So that a microtome can use fresh stretches of its 80 mm blade, this part carries the 96 mm wide knife block 20 mm to each side and is then clamped; the edge takes up to 50 N, 90 mm above the sliding face, at −40 °C. It runs along x on a tongue 12 mm wide and 4 mm high; from the middle of the tongue's foot, with y toward the specimen, an M5 clamp lever stands fixed at x 35, y −34. The knife block tilts 4° each way on an 8 mm cross shaft at y 4.4, z 40.8 and is held by an M5 screw from the left at y 0.9, z 20.6; on the right, the shaft's lever needs 6 mm stop pins at y −3.5, z 50.2 and y 5.2, z 28.6. We need 200 a year.

Tongue, shaft and clamp must stay true to each other, so I mill slide and cheeks from one 6061 block and anodise it.

The base is 122 mm wide and 10 mm thick, with a groove 12.1 mm wide and 4.3 mm deep for the tongue: it guides at the sides and doesn't bottom. The side away from the specimen is thinned to 5 mm under the clamp lever. The slot there is 45 mm long, so a 5 mm screw allows exactly 20 mm each way and also stops the slide.

Two cheeks, 13 and 12.8 mm thick, stand 96.2 mm apart, which leaves the knife block 0.2 mm. An 8 mm bore runs through both for the shaft. The left cheek's hole for the tilt screw is 7.9 mm: 1.45 mm of play at 20.5 mm from the shaft gives the 4° each way. The right cheek has two 6 mm holes for the stop pins.

The model, in build123d:

```python
"""Cross slide. Its x and z are the brief's; its y is the brief's plus 116, so the tongue's middle lies at y 116."""

from build123d import *

X, Y, Z, O, CUT = Vector(1, 0, 0), Vector(0, 1, 0), Vector(0, 0, 1), (0, 0, 0), Mode.SUBTRACT
CLEAR = {3: 3.4, 4: 4.5, 5: 5.5, 6: 6.6, 8: 9}


def at(point, way=Z):
    """A place whose z points along way; where way lies level, its x points up."""
    return Plane(origin=point, x_dir=X if abs(way.Z) == 1 else Y if way.Z else Z, z_dir=way).location


ROOM_Z = 760
BED_H = 22
CRANK_Z = 775
LINK_L = 105
MID_Z = CRANK_Z + LINK_L
EDGE_Y = 130
RAKE = 67
KNIFE = Pos(0, EDGE_Y, MID_Z) * Rot(RAKE, 0, 0)
KNIFE_HALF = 48
CAM_D = 8
CAM = (-49, -10.4)
STAY = (-69, -15)
CAM_AT, STAY_AT = ((KNIFE * Pos(0, *p)).position for p in (CAM, STAY))
HOLDER_Z = ROOM_Z + BED_H
CHEEK = 13
SADDLE_T, FLANGE_T, TENON_Y, TENON_H, SHIFT, SHIFT_AT = 8, 5, (110, 122), 4, 20, (35, 82)
SLIDE_Z = HOLDER_Z + SADDLE_T
HOLDER_HALF = KNIFE_HALF + CHEEK
CAM_STOPS = [(CAM[0] + 5.5, CAM[1] + 11), (CAM[0] - 11, CAM[1] - 5.5)]


def block(xs, ys, zs, r=0, mode=Mode.ADD):
    prism([(xs[0], ys[0]), (xs[1], ys[0]), (xs[1], ys[1]), (xs[0], ys[1])], zs, r=r, mode=mode)


def prism(outline, span, plane=Plane.XY, r=0, mode=Mode.ADD):
    with BuildSketch(plane.offset(span[0])) as s:
        Polygon(*outline, align=None)
        if r:
            fillet(s.vertices(), r)
    extrude(s.sketch, span[1] - span[0], dir=plane.z_dir, mode=mode)


def window(place, w, h, r, reach):
    with BuildSketch(Plane(place)) as s:
        RectangleRounded(w, h, r)
    extrude(s.sketch, reach, both=True, mode=CUT)


def rods(d, length, points=(O,), way=Z, mode=Mode.ADD):
    with Locations(*[at(p, way) for p in points]):
        Cylinder(d / 2, length, align=(Align.CENTER, Align.CENTER, Align.MIN), mode=mode)


def holes(d, depth, points=(O,), way=Z):
    rods(d, depth, points, way, CUT)


with BuildPart() as p:  # brings a fresh stretch of the edge under the specimen
    x, down = HOLDER_HALF, -Z * SLIDE_Z
    block((-x, x), (75, 132), (0, 10), 3)
    block((-x, x), (75, 92), (FLANGE_T, 10), mode=CUT)
    block((-x, x), (TENON_Y[0] - 0.05, TENON_Y[1] + 0.05), (0, TENON_H + 0.3), mode=CUT)
    window(Pos(*SHIFT_AT), 2 * SHIFT + 5, CLEAR[5], 2.7, FLANGE_T)
    for xs in ((-x, -KNIFE_HALF), (KNIFE_HALF + 0.2, x)):
        block(xs, (105, 129), (10, 57), 2)
    holes(CAM_D, 2 * x, [CAM_AT + down - X * x], X)
    holes(7.9, x, [STAY_AT + down], -X)  # the clamp screw's play here is the tilt
    holes(6, CHEEK, [(KNIFE * Pos(x, *stop)).position + down for stop in CAM_STOPS], -X)

result = p.part
```
